Sixty small pinions a year are needed to turn the zoom ring of a microscope from a 35 mm stepper motor. The motor's shaft is 5 mm thick and 24 mm long, with a flat 2 mm from its axis that starts 4 mm from the motor's face. A bracket fills the first 8 mm. The mating gear is anodised aluminium, module 1, 52 teeth, 20 degrees; its axis is 42 mm away and its teeth lie 15 to 21 mm from the motor's face. The motor gives 0.2 N m at most. Lenses are close by, so the pair has to run without grease, and the pinion must come off again for service.

Running dry against anodised aluminium settles the material: acetal slides well on it and sheds no grease near the glass.

The distance of 42 mm leaves 32 teeth. The tooth force is 0.2 / 0.016 = 12.5 N, and over a 6 mm face that bends a tooth with 12.5 / (6 x 0.365) = 6 MPa, which acetal carries easily. The blank is turned from bar and hobbed on its bore, with each tooth thinned by 0.1 mm for backlash.

Plastic threads need length. The hub is therefore 20 mm across, which gives an M3 set screw 8 mm from the shaft's flat to the hub's surface. Since the screw bears on the flat, the torque doesn't depend on friction alone. The hub is 6.5 mm high, points to the motor and ends 0.5 mm from the bracket.

CAD program (CadQuery, mm):

```python
"""Zoom pinion. z = 0 is the end of the teeth away from the motor, 21 mm from the motor's face; z points to the motor."""

import math
import cadquery as cq

BREAK = 0.5  # lead-ins and broken edges
SHAFT_D = 5
MODULE = 1
PINION_TEETH = 32
GEAR_W = 6
GEAR_HUB_H = 6.5
PINION_HUB = 20
BACKLASH = 0.1


def polar(radius, angle, centre=(0, 0)):
    return centre[0] + radius * math.cos(math.radians(angle)), centre[1] + radius * math.sin(math.radians(angle))


def spur_outline(teeth):
    """Involute teeth of 20 degrees, the first on x."""
    pitch = MODULE * teeth / 2
    base, root, tip = pitch * math.cos(math.radians(20)), pitch - 1.25 * MODULE, pitch + MODULE
    roll = lambda r: math.sqrt(max(r * r / base**2 - 1, 0)) - math.acos(min(base / r, 1))
    half = lambda r: math.degrees((math.pi * MODULE / 2 - BACKLASH) / (2 * pitch) + roll(pitch) - roll(r))
    outline = cq.Workplane("XY").moveTo(*polar(root, -half(root)))
    for k in range(teeth):
        at = 360 * k / teeth
        if k:
            outline = outline.lineTo(*polar(root, at - half(root)))
        outline = (
            outline.threePointArc(polar(pitch, at - half(pitch)), polar(tip, at - half(tip)))
            .lineTo(*polar(tip, at + half(tip)))
            .threePointArc(polar(pitch, at + half(pitch)), polar(root, at + half(root)))
        )
    return outline.close()


gear = (
    spur_outline(PINION_TEETH)
    .extrude(GEAR_W)
    .union(cq.Workplane("XY", origin=(0, 0, GEAR_W)).circle(PINION_HUB / 2).extrude(GEAR_HUB_H))
)

# the shaft's bore, with a lead-in at its mouth
gear = gear.faces(">Z").workplane(origin=(0, 0, 0)).cskHole(SHAFT_D, SHAFT_D + 2 * BREAK, 90)

set_screw = cq.Workplane("YZ", origin=(0, 0, GEAR_W + GEAR_HUB_H / 2)).circle(3 / 2).extrude(PINION_HUB)

result = gear.cut(set_screw)
```
